Twelve small fins a year are needed to take the swirl out of an air sheet that flows down a domed, hovering craft. Each stands square on a 1.5 mm foam skin, which curves at 280 mm radius along the flow and is straight across it. Of every three fins, the middle one follows the flow direction and the outer two are turned 6 degrees from it. The sheet would be 16 mm thick here if it drew in no air, but it thickens to perhaps 40 mm. A fin needs about 0.04 N sideways in steady hover, and 2 N is the most it could see. Its position must be set without measuring at assembly, by two round 3.7 mm holes through the skin, 40 mm apart on the fin's centre line.

The loads are tiny, so weight and easy placing decide the design. I laser-cut the fin from 3 mm foam sheet. It is about 108 mm long and 51 mm high, so it stands above the thickened air sheet. The crown is rounded and falls away in smooth curves to both ends.

The root has a 283 mm radius. A fin turned by 6 degrees crosses the dome on a slightly flatter curve, 280/cos2 6 = 283 mm, so the two outer fins fit exactly. The middle one is out by less than 0.1 mm at its ends, which glue fills.

Two pegs, 2 mm wide and 40 mm apart, set both place and angle. Each is 3.6 mm across its corners, so it has 0.1 mm of play in its hole. The pegs also let the fin in back to front, so check that its steeper end faces upstream before gluing. They enter the skin by about 1.3 mm and don't come through. The worst side load, 2 N at half height, bends the 108 x 3 mm root with 50/162 = 0.3 MPa.

The part in FreeCAD (millimetres):

```python
"""Fixed vane."""

import FreeCAD as App
import Part
from FreeCAD import Vector

SKIN = 1.5
SEAM = 0.05  # half of this is left for glue under the root
DOME_R = 280
VANE_T = 3
VANE_HALF = 54
VANE_CROWN = [(-31, 44), (-9, 51), (14, 43.5)]
PEG_W = 2
PEG_PITCH = 40
VANE_ROOT_R = 283


def tangent_arc(start, end, tangent):
    """An arc from start to end that leaves start along the unit vector tangent."""
    chord = end - start
    along = chord / chord.Length
    middle = start + (tangent + along) * (chord.Length / 2 / (1 + tangent.dot(along)))
    return Part.Arc(start, middle, end).toShape()


def vane_outline():
    """The fin above the skin, which it cuts at x = -VANE_HALF and VANE_HALF."""
    drop = VANE_HALF ** 2 / (2 * DOME_R) + 0.5
    left = Vector(-VANE_HALF, -drop, 0)
    right = Vector(VANE_HALF, -drop, 0)
    p0, p1, p2 = [Vector(x, y, 0) for x, y in VANE_CROWN]
    crown = Part.Arc(p0, p1, p2).toShape()
    back = tangent_arc(p0, left, -crown.tangentAt(crown.FirstParameter))
    front = tangent_arc(p2, right, crown.tangentAt(crown.LastParameter))
    base = Part.LineSegment(right, left).toShape()
    return Part.Face(Part.Wire([crown, front, base, back]))


outline = vane_outline()
outline.translate(Vector(0, 0, -VANE_T / 2))
vane = outline.extrude(Vector(0, 0, VANE_T))
vane = vane.cut(Part.makeCylinder(VANE_ROOT_R + SEAM / 2, VANE_T,
                                  Vector(0, -VANE_ROOT_R, -VANE_T / 2)))

peg_h = 2 * SKIN + 1
pegs = [
    Part.makeBox(PEG_W, peg_h, VANE_T, Vector(x - PEG_W / 2, -peg_h / 2, -VANE_T / 2))
    for x in (-PEG_PITCH / 2, PEG_PITCH / 2)
]
vane = vane.multiFuse(pegs).removeSplitter()

result = vane
Part.show(result)
```
